Two folding propeller blades need a hub that bolts to the flat top of a motor bell, our datum. The bell offers a centring disc 17.94 mm across and 2.5 mm high, and four M3 threads at ±9 by ±15 mm. Each blade swings on a steel sleeve, 12 mm outside, standing 30 mm from the centre and reaching from 10.5 to 22.5 mm above the bell; an M6 x 25 bolt clamps it, through a 3 mm strap that ties both sleeves at the top. A spring and a washer of 20 mm outside diameter lie between hub and blade, starting at 12.5 mm. At 4,300 rpm each blade pulls outward with 2.1 kN, and the motor gives up to 5.5 N·m. The hub is exposed to spray; 12,000 a year.

What matters most here is the 2.1 kN pull, which must not bend the M6 bolts. Each boss therefore has a 12 mm counterbore 2 mm deep, in which the sleeve stands. Even if the hub took the whole pull without the strap, it would press with 2,100 / (12 x 2) = 88 MPa, which A380 bears.

The hub is die-cast: a plate 4 mm thick, 84 x 42 mm and narrowed toward the ends, with two bosses of 20 mm that match the washers. They rise to 12.5 mm, so the bolt has about 10 mm of thread below the sleeve.

The pilot is reamed to 18 mm, and counterbores and M6 threads are cut in the same set-up, so both pivots lie true to the shaft and the rotor stays in balance. The four M3 screw holes need no accuracy, since the pilot centres the hub; they are cast at 3.4 mm. Torque loads each of those screws with only about 80 N.

The model, in CadQuery:

```python
"""Propeller hub."""

import math
import cadquery as cq


def tan(degrees):
    return math.tan(math.radians(degrees))


def four(x, y):
    return [(-x, -y), (x, -y), (x, y), (-x, y)]


PILOT_D = 18
HUB_T, HUB_H, HUB_BOSS, PIVOT = 4, 12.5, 20, 30
HUB_SCREWS = four(9, 15)
BUSH_D = 12
BUSH_SUNK = 2

PIVOTS = [(-PIVOT, 0), (PIVOT, 0)]
PLATE_TOP = cq.Workplane("XY", origin=(0, 0, HUB_T))
BOSS_TOP = cq.Workplane("XY", origin=(0, 0, HUB_H))

outline = (
    cq.Sketch()
    .polygon([(-42, -9), (-13, -21), (13, -21), (42, -9), (42, 9), (13, 21), (-13, 21), (-42, 9), (-42, -9)])
    .vertices()
    .fillet(9)
)


def propeller_hub_skin():
    plate = cq.Workplane("XY").placeSketch(outline).extrude(HUB_T, taper=3)
    return (
        plate.copyWorkplane(PLATE_TOP)
        .pushPoints(PIVOTS)
        .circle(HUB_BOSS / 2 + (HUB_H - HUB_T) * tan(2))
        .extrude(HUB_H - HUB_T, taper=2)
    )


def propeller_hub_blank():
    return (
        propeller_hub_skin()
        .copyWorkplane(cq.Workplane("XY"))
        .pushPoints(HUB_SCREWS)
        .circle(3.4 / 2 + HUB_T * tan(3))
        .cutBlind(HUB_T, taper=3)
    )


result = (
    propeller_hub_blank()
    .copyWorkplane(PLATE_TOP)
    .pushPoints([(0, 0)])
    .hole(PILOT_D)
    .copyWorkplane(BOSS_TOP)
    .pushPoints(PIVOTS)
    .cboreHole(6, BUSH_D, BUSH_SUNK)
)
```
